A coil is wound straight onto a motor tooth, and this piece guides and insulates the wire at one end of the steel. z = 0 is the stack's end.

- Tooth 10.5 mm wide, between a shoe face at y 36.8 and a yoke face at y 49.4, measured from the motor's axis.
- Film 0.2 mm thick, bent to 0.2 mm inside radius, covers flanks, shoe and yoke along the whole stack. Lap it by at least 4 mm.
- Coil: wire 1.15 mm over its enamel, nine rows, four layers, wound under tension.
- A flat circuit board rests on the piece at z 6.5.
- Neighbouring teeth stand at 30°, so stay inside ±15° of the centreline.
- Class F winding, later potted in resin.
- 288,000 a year, two to a tooth.

Nine rows of 1.15 mm need 10.35 mm, and cheeks 1.1 mm thick leave 10.4 mm between them, so the wire lies row against row. The cheeks stand 6.5 mm high to carry the board, while four layers reach only 5.8 mm.

Glass-filled PBT takes the pull of the wire in thin walls, and moulding suits 288,000 a year. The draft is 0.5°.

The bridge over the tooth is 1.2 mm thick with edges rounded to 1.2 mm, so the first layer bends without a sharp corner. The cheek roots have a 0.5 mm radius, less than the wire's own, so the first turn sits fully in the corner. Two channel-shaped legs, 0.9 mm thick, reach 5 mm into the slots over the film. Small round reliefs where they leave the bridge clear the tooth's edges.

The model, in FreeCAD:

```python
"""Insulator. One end of a coil former: z = 0 lies on the end of the tooth, and two short legs reach into the slot liners."""

import math

import FreeCAD as App
import Part
from FreeCAD import Vector

TOOTH_W = 10.5
SHOE_Y = 36.8
YOKE_Y = 49.4
LINER_T, LINER_DRAFT, BRIDGE_H, CHEEK_H = 1.1, 0.5, 1.2, 6.5
CHEEK_ROOT_R = 0.5  # under the wire's own radius, so that the first turn lies in the corner
FILM_T = 0.2
FILM_BEND_R = 0.2
LAP = 5
SHOE_CHEEK_W, YOKE_CHEEK_W = 19, 25.2

side, core, shoe, yoke = TOOTH_W / 2 + FILM_T, TOOTH_W / 2 + LINER_T, SHOE_Y + FILM_T, YOKE_Y - FILM_T
X, Y = Vector(1, 0, 0), Vector(0, 1, 0)


def inset(points, distance):
    """Move the sides of a counterclockwise polygon inwards, with sharp corners."""
    moved = []
    for i, p in enumerate(points):
        u = (p - points[i - 1]).normalize()
        v = (points[(i + 1) % len(points)] - p).normalize()
        moved.append(p + (v - u) * (distance / u.cross(v).z))
    return moved


# legs
profile = [Vector(x, y, 0) for x, y in (
    (side + FILM_BEND_R, shoe), (SHOE_CHEEK_W / 2, shoe), (SHOE_CHEEK_W / 2, SHOE_Y + LINER_T), (core, SHOE_Y + LINER_T),
    (core, YOKE_Y - LINER_T), (YOKE_CHEEK_W / 2, YOKE_Y - LINER_T), (YOKE_CHEEK_W / 2, yoke), (side + FILM_BEND_R, yoke),
    (side, yoke - FILM_BEND_R), (side, shoe + FILM_BEND_R))]
tip = [p - Vector(0, 0, LAP) for p in inset(profile, LAP * math.tan(math.radians(LINER_DRAFT)))]
leg = Part.makeLoft([Part.makePolygon(points + points[:1]) for points in (profile, tip)], True, True)
solids = [leg, leg.mirror(Vector(0, 0, 0), X)]

# cheeks: wedges that narrow along y, stood up along z
draft = CHEEK_H * math.tan(math.radians(LINER_DRAFT))
for width, y in ((SHOE_CHEEK_W, SHOE_Y), (YOKE_CHEEK_W, YOKE_Y - LINER_T)):
    cheek = Part.makeWedge(-width / 2, 0, -y - LINER_T, -y - LINER_T + draft, -width / 2 + draft,
                           width / 2, CHEEK_H, -y, -y - draft, width / 2 - draft)
    solids.append(cheek.rotated(Vector(0, 0, 0), X, 90))

# bridge
y = SHOE_Y + LINER_T / 2
flat = core - BRIDGE_H
bend = BRIDGE_H * math.sqrt(0.5)
bridge = Part.Wire([
    Part.LineSegment(Vector(-core, y, 0), Vector(core, y, 0)).toShape(),
    Part.Arc(Vector(core, y, 0), Vector(flat + bend, y, bend), Vector(flat, y, BRIDGE_H)).toShape(),
    Part.LineSegment(Vector(flat, y, BRIDGE_H), Vector(-flat, y, BRIDGE_H)).toShape(),
    Part.Arc(Vector(-flat, y, BRIDGE_H), Vector(-flat - bend, y, bend), Vector(-core, y, 0)).toShape(),
])
solids.append(Part.Face(bridge).extrude(Y * (YOKE_Y - SHOE_Y - LINER_T)))

insulator = solids[0].multiFuse(solids[1:]).removeSplitter()

between = [e for e in insulator.Edges
           if abs(e.CenterOfMass.x) < core + 0.01 and 0.1 - LAP < e.CenterOfMass.z < BRIDGE_H + 0.01]
insulator = insulator.makeFillet(CHEEK_ROOT_R, [e for y in (SHOE_Y + LINER_T, YOKE_Y - LINER_T)
                                                for e in between if abs(e.CenterOfMass.y - y) < 0.1])

# the legs leave the bridge in round reliefs, which clear the tooth's edges
for x in (-flat, flat):
    insulator = insulator.cut(Part.makeCylinder(side - core + BRIDGE_H, YOKE_Y - SHOE_Y - 2 * LINER_T,
                                                Vector(x, SHOE_Y + LINER_T, 0), Y))

result = insulator
Part.show(result)
```
